Design the pinion shaft that turns the robot's wrist about the forearm. z is measured forwards from the wrist's centre, so all levels are negative; the shaft lies 67.5 mm off the wrist's axis.

It drives an internal ring of 108 teeth, module 1.5, which lie at z −114 to −101. Its bearings are a 20 × 42 × 12 ball bearing at z −250 to −238, which must hold it both ways, and a needle bearing without inner ring for a 25 shaft at −177 to −160. At the rear, a drive shaft with an 18-tooth, module 1 internal spline begins at −255, is 29 deep, and may tilt half a degree.

Two gears 111 across turn on the wrist's axis between z −152 and −120. A turning plate stands at −99. Fitted from the front.

The ring's peak torque is 240 N m, reversing, in grease. 120 a year.

Eighteen teeth fit the centres: (108 − 18) × 1.5 / 2 = 67.5. At peak the tooth force is 240 / 0.081 = 3.0 kN, or 3.15 along the flank. The pinion overhangs the needle bearing by 61 mm, with 75 between the bearings, so the needles take 5.7 kN. They run on the shaft itself, which therefore has to be hard and ground: 16MnCr5, turned, hobbed and case-hardened.

The neck behind the teeth is 23 across. That clears the 111 gears by 0.5 and lies just under the tooth roots, so the hob runs out freely. Bending there is 3,150 × 52 / 1,195 = 137 MPa.

The teeth end at z −100, 1 mm off the turning plate. The ball bearing sits between the step to the needle journal and a circlip, which hold the shaft both ways. The splined tail has a 15 mm neck and a cone that finds the drive shaft; its teeth are crowned for the tilt.

The part in build123d (millimetres):

```python
"""Roll pinion."""

import functools
import math
from build123d import *

FOREARM = 1400
LEAD_IN = 0.5
ELBOW_X = (-260, 340)
TIP_X = 1150
SPUR_MODULE = 1.5
PINION_TEETH = 18
PINION_Z = {4: (-116, -100), 5: (-135, -119), 6: (-153, -137)}
BACKLASH, WRIST_BACKLASH = 0.15, 0.06  # of the spur gears in the main joints, and twice what the wrist's pinions give, which are crowned and honed; the ring gives 0.09, so this mesh has 0.12
BEARING_6004, BEARING_4904 = (10, 21, 12), (12.5, 18.5, 17)  # ball and needle bearing: bore and outside radius, width
CARRIER_Z = (TIP_X - FOREARM, -230, -160)
GEARHEAD_L = 60
SPLINE, SPLINE_PLAY = (18, 1), 0.02  # teeth and module on the tails of gearheads and pinions; they are crowned and greased, and bear half a degree of tilt
TAIL_R, TAIL = (7.5, 9.9, 4.5), (10, 14, 5)  # a tail's radii and lengths: neck, teeth, and the cone that finds the shaft
TAIL_L = sum(TAIL)
SHAFT_X, SHAFT_PLAY = (ELBOW_X[1] + GEARHEAD_L + 4, TIP_X - 5), 1  # a drive shaft floats between two shoulders, with this play at each


def sin(degrees):
    return math.sin(math.radians(degrees))


def cos(degrees):
    return math.cos(math.radians(degrees))


def tan(degrees):
    return math.tan(math.radians(degrees))


def polar(r, angle):
    return (r * cos(angle), r * sin(angle))


def outline(*corners):
    """A face through corners (x, y) or (x, y, corner radius)."""
    points = [Vector(c[0], c[1]) for c in corners]
    edges, ends = [], []
    for k, (p, corner) in enumerate(zip(points, corners)):
        radius = corner[2] if len(corner) > 2 else 0
        back, on = (points[k - 1] - p).normalized(), (points[(k + 1) % len(points)] - p).normalized()
        half = math.acos(max(-1, min(1, back.dot(on)))) / 2
        ends.append((p + back * radius / math.tan(half), p + on * radius / math.tan(half)) if radius else (p, p))
        if radius:
            edges.append(Edge.make_three_point_arc(ends[k][0], p + (back + on).normalized() * radius * (1 / math.sin(half) - 1), ends[k][1]))
    edges += [Edge.make_line(a[1], b[0]) for a, b in zip(ends, ends[1:] + ends[:1]) if (a[1] - b[0]).length > 1e-6]
    face = Face(Wire.combine(edges, 1e-5)[0])
    return face if face.normal_at().Z > 0 else -face


def disc(r, at=(0, 0)):
    return Pos(*at) * Face(Wire.make_circle(r))


def inset(face, by):
    """The face with its edge moved inward; a negative figure moves it outward."""
    moved = Face(face.outer_wire().offset_2d(-by, Kind.INTERSECTION)) if by else face
    return moved if moved.normal_at().Z > 0 else -moved


def pad(plane, face, z0, z1, draft=0, mode=Mode.ADD):
    """Extrudes a sketch between two levels of a plane; with draft it narrows toward z1."""
    if draft < 0:
        face, z0, z1, draft = inset(face, abs(z1 - z0) * tan(draft)), z1, z0, -draft
    if draft:
        solid = Solid.extrude_taper(face, (0, 0, abs(z1 - z0)), draft)
        add(plane.offset(z0).location * (solid if z1 > z0 else solid.mirror(Plane.XY)), mode=mode)
    else:
        extrude(plane.offset(z0).location * face, z1 - z0, dir=plane.z_dir, mode=mode)


def half_section(profile, chamfer_by=0):
    """The face of a profile [(r, z) or (r, z, radius), ...], its square outside corners chamfered."""
    points = [Vector(p[0], p[1]) for p in profile]
    hand = sum(a.cross(b).Z for a, b in zip(points, points[1:] + points[:1]))
    corners = []
    for k, p in enumerate(points):
        back, on = points[k - 1] - p, points[(k + 1) % len(points)] - p
        square = abs(back.normalized().dot(on.normalized())) < 0.2 and on.cross(back).Z * hand > 0
        if chamfer_by and square and p.X > 0 and len(profile[k]) == 2 and min(back.length, on.length) > 2.9 * chamfer_by:
            corners += [tuple(p + way.normalized() * chamfer_by)[:2] for way in (back, on)]
        else:
            corners.append(profile[k])
    return outline(*corners)


def turn(profile, plane=Plane.XY, mode=Mode.ADD, chamfer_by=0):
    """Revolves a profile about the plane's normal."""
    revolve(plane.location * Plane.XZ.location * half_section(profile, chamfer_by), Axis(plane.origin, plane.z_dir), mode=mode)


def ring(r0, r1, z0, z1):
    return [(r0, z0), (r1, z0), (r1, z1), (r0, z1)]


def involute(teeth, module, r, thinner):
    """Half the angle that a 20 degree tooth takes at radius r."""
    base = teeth * module / 2 * cos(20)
    roll = math.acos(min(1, base / r))
    return math.degrees((math.pi * module / 2 - thinner) / (teeth * module) + tan(20) - math.radians(20) - math.tan(roll) + roll)


def gear_outline(teeth, module, addendum, dedendum, thinner):
    """A spur gear with a tooth on +x."""
    pitch_r = teeth * module / 2
    root, tip = pitch_r - dedendum * module, pitch_r + addendum * module
    start = max(root, pitch_r * cos(20))
    flank = [(r, involute(teeth, module, r, thinner)) for r in (start, (start + tip) / 2, tip)]
    foot, step, edges = flank[0][1], 360 / teeth, []
    for k in range(teeth):
        at = k * step
        for way in (-1, 1):
            edges.append(Edge.make_three_point_arc(*(polar(r, at + way * half) for r, half in flank)))
            if start > root:
                edges.append(Edge.make_line(polar(root, at + way * foot), polar(start, at + way * foot)))
        edges.append(Edge.make_three_point_arc(*(polar(tip, at + way * flank[2][1]) for way in (-1, 0, 1))))
        edges.append(Edge.make_three_point_arc(polar(root, at + foot), polar(root, at + step / 2), polar(root, at + step - foot)))
    return Face(Wire.combine(edges, 1e-5)[0])


def hob(teeth, module, z0, z1, backlash=BACKLASH):
    """Cuts the tooth gaps into a blank, and thins its teeth by half the backlash."""
    pad(Plane.XY, disc(module * (teeth / 2 + 2)).cut(gear_outline(teeth, module, 1.1, 1.25, backlash / 2)), z0, z1, mode=Mode.SUBTRACT)


def tip_r(teeth, module):
    return module * (teeth / 2 + 1)


def tail(shoulder, way):
    """The profile of a splined tail from its shoulder to the axis."""
    (neck, teeth, tip), (start, end, point) = TAIL_R, (shoulder + way * sum(TAIL[:k]) for k in (1, 2, 3))
    return [(neck, shoulder), (neck, start), (teeth, start), (teeth, end), (tip, point), (0, point)]


TAIL_Z = SHAFT_X[1] - FOREARM + SHAFT_PLAY  # the pinions' shoulders
SPLINE_Z = (TAIL_Z - TAIL_L, TAIL_Z - TAIL[0])
CIRCLIP = (9.5, 1.2, 1.3)  # DIN 471 for 20: groove radius, thickness, groove width
JOURNAL_R, NEEDLE_JOURNAL_R, PINION_NECK_R = BEARING_6004[0] + 0.006, BEARING_4904[0] - 0.005, 11.5  # k6, h5
CENTRE_HOLE = 3.5  # depth, at 60 degrees
FRONT_BEARINGS = {4: BEARING_4904, 5: BEARING_4904, 6: BEARING_6004}


def needle_journal():
    """From the rear bearing, which holds the pinion both ways, through the needle bearing."""
    return CARRIER_Z[0] + BEARING_6004[2], CARRIER_Z[2] + 1


def wrist_pinion_blank(axis):
    (back, front), tip, (start, end) = PINION_Z[axis], tip_r(PINION_TEETH, SPUR_MODULE), needle_journal()
    on_needles = [(JOURNAL_R, start), (NEEDLE_JOURNAL_R, start), (NEEDLE_JOURNAL_R, end), (PINION_NECK_R, end)]
    on_balls = [(JOURNAL_R, CARRIER_Z[2]), (PINION_NECK_R, CARRIER_Z[2])]
    return [*reversed(tail(TAIL_Z, -1)), (JOURNAL_R, TAIL_Z), *(on_needles if FRONT_BEARINGS[axis] == BEARING_4904 else on_balls), (PINION_NECK_R, back), (tip, back), (tip, front), (0, front)]


@functools.cache
def make_wrist_pinion(axis):
    (groove_r, _, groove_w), end = CIRCLIP, SPLINE_Z[0]
    with BuildPart() as pinion:
        turn(wrist_pinion_blank(axis), chamfer_by=LEAD_IN)
        turn(ring(groove_r, groove_r + 2, CARRIER_Z[0] - groove_w, CARRIER_Z[0]), mode=Mode.SUBTRACT)
        turn([(0, end), (CENTRE_HOLE * tan(30), end), (0, end + CENTRE_HOLE)], mode=Mode.SUBTRACT)
        hob(*SPLINE, *SPLINE_Z, SPLINE_PLAY)
        hob(PINION_TEETH, SPUR_MODULE, *PINION_Z[axis], WRIST_BACKLASH)
    return pinion.part


result = make_wrist_pinion(4)
```
